Hydraulic cylinders on a seabed machine are held at their eyes between pairs of identical supports, and you are designing one support. The eye is 40 mm wide with a 32 mm outer radius and turns on a 30 mm pin. The pin's head is stopped by an M8 screw whose axis lies 25 mm from the pin's, toward the base. The base stands on flat steel. The strongest cylinder pushes with 102 kN on a pair, and may do so parallel to that flat; a barrel 105 mm across can also lie over it. It works in seawater. With 16 pairs on the machine, the yard makes 32 a year.

Half of 102 kN, 51 kN, comes on each support, and the bad direction is sideways, because it bends the plate at its root. I use 15 mm S355 plate, cut by laser and then drilled and tapped in a jig.

The pin's axis stands 65 mm above the base, which leaves 12.5 mm under the 105 mm barrel. Going higher would only add bending. The base is 100 mm wide: 51 kN × 65 mm on 15 × 100²/6 mm³ gives 133 MPa at the root. From there the flanks run tangent to a 40 mm radius round the pin.

The hole is 30.4 mm, so that the pin still enters two supports after welding. The pin bears at 51,000 / (30 × 15) = 113 MPa. The M8 thread for the stop screw goes right through the plate, 25 mm below the pin.

CAD program (FreeCAD, mm):

```python
"""Ear."""

import math
import FreeCAD as App
import Part
from FreeCAD import Vector

PIN_PLAY = 0.4  # the pin in the cut holes of two welded supports
PLATE_T = 15
EYE_PIN_D = 30
EAR_R = 40
EAR_H = 65
EAR_BASE = 100
KEEPER_OUT = 10
KEEPER_TAP = 8


def keeper_r(pin):
    return pin / 2 + KEEPER_OUT


def lobe(a, b, centre, r):
    """A lug that stands on the line a-b and closes round a centre, its flanks tangent to the radius."""
    tangents = []
    for corner, way in ((b, 1), (a, -1)):
        d = corner - centre
        angle = math.atan2(d.z, d.x) + way * math.acos(r / d.Length)
        tangents.append(centre + Vector(r * math.cos(angle), 0, r * math.sin(angle)))
    top = centre + (centre - (a + b) * 0.5).normalize() * r
    return Part.Face(Part.Wire([
        Part.LineSegment(a, b).toShape(),
        Part.LineSegment(b, tangents[0]).toShape(),
        Part.Arc(tangents[0], top, tangents[1]).toShape(),
        Part.LineSegment(tangents[1], a).toShape(),
    ]))


def hole(x, z, d):
    return Part.makeCylinder(d / 2, PLATE_T + 2, Vector(x, -PLATE_T / 2 - 1, z), Vector(0, 1, 0))


y = -PLATE_T / 2
ear = lobe(Vector(-EAR_BASE / 2, y, -EAR_H), Vector(EAR_BASE / 2, y, -EAR_H), Vector(0, y, 0), EAR_R)
ear = ear.extrude(Vector(0, PLATE_T, 0))
ear = ear.cut(hole(0, 0, EYE_PIN_D + PIN_PLAY))
ear = ear.cut(hole(0, -keeper_r(EYE_PIN_D), KEEPER_TAP))

result = ear
Part.show(result)
```
